Each arm of a spraying drone ends in a position lamp, and we need its cover. The datum is the flat metal face it sits on, midway between two M3 threads 30 mm apart. A 36 x 16 mm circuit board, 1.6 mm thick, lies centred on that face with its LEDs outward; the cover has to press it down at the two screws, which pass through it. Under each screw's head lies a nylon sealing washer, 3 mm inside, 6 mm outside and 0.5 mm thick. A rubber ring, 43 x 23 mm outside and 3 mm wide, seals the edge. It is 1 mm thick and should end up 0.8 mm. The light must show from a distance, and spray, rinsing water and sun must stay out of the board's way. We use 4,000 a year.

Light has to pass and water must not, so this is a clear-type moulding: smoked polycarbonate, tough enough for knocks at the arm's tip.

The shell measures 43 x 23 mm at its foot and stands 10 mm above the metal, with a 1.6 mm top and 1.7 mm sides that lean 5 degrees to leave the mould. That leaves about 1.6 mm round the board and 6.8 mm above it for the LEDs.

Two 6 mm posts round the screws reach down to the board's top, 1.6 mm above the metal, while the rim ends at 0.8 mm. When the posts meet the board the screws stop pulling, and the ring is squeezed by about a fifth. So the seal doesn't depend on how hard someone tightens. The washers under the screws' heads shut the two holes in the top.

Solvents in some sprays can craze polycarbonate, so samples need a soak test under screw load.

CAD program (CadQuery, mm):

```python
"""Lamp lens."""

import math
import cadquery as cq

SIDES = (1, -1)  # left, right


def tan(degrees):
    return math.tan(math.radians(degrees))


LAMP_SIZE = (43, 23, 10)
LAMP_BOLT = 15
BOARD_T = 1.6
LENS_WALL = 1.6
LAMP_GASKET_T = 0.8


def outline(wide, high, radius=0, by=0, z=0):
    """A sketch at height z with rounded outer corners, moved inward by so much."""
    sketch = cq.Sketch().rect(wide - 2 * by, high - 2 * by).vertices().fillet(max(radius - by, 0.8)).reset()
    return sketch.moved(cq.Location(cq.Vector(0, 0, z)))


def post(d, z0, z1, draft=1):
    """Round bosses at both bolts, d across at z1 and wider toward z0 above it."""
    return (
        cq.Workplane("XY", origin=(0, 0, z1))
        .pushPoints([(s * LAMP_BOLT, 0) for s in SIDES])
        .circle(d / 2)
        .extrude(z0 - z1, taper=-draft)
    )


def lens_body(by=0):
    wide, high, deep = LAMP_SIZE
    return (
        cq.Workplane("XY")
        .placeSketch(
            outline(wide, high, 5, by, -by),
            outline(wide, high, 5, by + deep * tan(5), deep - by),
        )
        .loft(ruled=True)
    )


hollow = lens_body(LENS_WALL).faces(">Z").edges().fillet(LENS_WALL / 2)
below = cq.Workplane("XY", origin=(0, 0, LAMP_GASKET_T)).box(
    2 * LAMP_SIZE[0], 2 * LAMP_SIZE[1], LAMP_SIZE[2], centered=(True, True, False)
).translate((0, 0, -LAMP_SIZE[2]))

result = (
    lens_body()
    .cut(hollow)
    .cut(below)
    .union(post(6, LAMP_SIZE[2] - 1, BOARD_T, 1))  # they press the board onto the mount
    .cut(post(3.4, LAMP_SIZE[2] + 1, 0, 0.6))
)
```
